One common part is to hold several plates 8 mm off the surfaces below them on an outdoor robot:

- eight places between a 3 mm aluminium lid and a plate, on M5 screws;
- eight places on slotted aluminium rail, 25 mm wide with a 7 mm slot, on M5 screws in the middle of the slot;
- four places on a 4 mm polypropylene floor, on M6 studs.

The M5 screws pull with up to 3 kN. The part must not sink into the slot or mark the rail. Some places are in plain view and in the rain. Quantity: 400 a year.

With 400 a year of one size, a short sleeve turned from bar and parted off is the simplest answer. It is 6061 aluminium, 8 mm long, and anodised black because some are seen and get wet.

The M6 studs set the bore at 6.4 mm; the M5 screws pass with play, which does no harm in a part that is only squeezed.

The rail sets the outside. At 14 mm the sleeve rests 3.5 mm on each side of the 7 mm slot. After the 0.2 mm edge chamfer that leaves about 54 mm² of contact, so 3 kN presses with 55 MPa, which the rail's alloy bears.

The model, in build123d:

```python
"""Spacer."""

from build123d import *

SMALL_EDGE = 0.2
SPACER = (6.4, 14, 8)


def level(z):
    return Plane.XY.offset(z)


def discs(plane, spots, d):
    with BuildSketch(plane) as sketch:
        with Locations(*spots):
            Circle(d / 2)
    return sketch.sketch


def holes(plane, spots, d, depth):
    extrude(discs(plane, spots, d), -depth, dir=plane.z_dir, mode=Mode.SUBTRACT)


def bosses(plane, spots, d, height):
    extrude(discs(plane, spots, d), height, dir=plane.z_dir)


def sleeve(bore, outside, length, edge=0):
    with BuildPart() as part:
        bosses(Plane.XY, [(0, 0)], outside, length)
        holes(level(length), [(0, 0)], bore, length)
        if edge:
            chamfer(part.edges().filter_by(GeomType.CIRCLE), edge)
    return part.part


result = sleeve(*SPACER, SMALL_EDGE)
```
